Job: hold a toy's battery holder off the plate it is screwed to.

Two screw heads stand on that plate, 5.4 mm across and 1.4 mm high, centred 12.5 mm left and right of the middle. Two motor leads, 1.6 mm thick, must also run down between holder and plate, one on each side, inboard of those heads. They are fed through after the holder is fixed.

The holder is held by two 2.3 x 8 screws on the vertical centreline, 5.5 mm above and below the middle. They go through 1 mm of holder floor, this part, and the 3 mm plate. A gearbox lies 1.75 mm beyond the plate, and the points must not touch it. The holder covers the whole area and weighs about 54 g with its cells. 20,000 a year.

The screw length decides the thickness. Floor and plate take 4 mm of the 8, and the points may stick out less than 1.75 mm, so the packing must be thicker than 2.25 mm. Plywood of 3 mm leaves the points 1 mm out. It also clears the 1.4 mm heads and gives the 1.6 mm leads room to slide.

I make it a narrow block, 12 x 18 mm, laser-cut, with 2 mm corner radii. Its edges lie 6 mm from the middle and the screw heads begin at 9.8 mm, so each side keeps a duct 3.8 mm wide for its lead.

The two holes are 2.5 mm, a clearance for the 2.3 mm screws, so that the thread pulls only in the plate and the stack closes up tight. They leave 2.25 mm of wood at each end.

CAD program (OpenSCAD, mm):

```openscad
// Spacer.

$fn = 96;

PLY = 3;
CLEAR_D = 2.5;
PLATE_R = 2;
SPACER_W = 12;
SPACER_H = 18;
HOLDER_SCREW_PITCH = 11;  // as the holder's floor holes

// Fills the gap behind the battery plate, where the holder must clear two screw heads
module spacer() {
    linear_extrude(PLY)
        difference() {
            offset(r = PLATE_R)
                square([SPACER_W - 2 * PLATE_R, SPACER_H - 2 * PLATE_R], center = true);
            for (y = [-1, 1] * HOLDER_SCREW_PITCH / 2)
                translate([0, y])
                    circle(d = CLEAR_D);
        }
}

spacer();
```
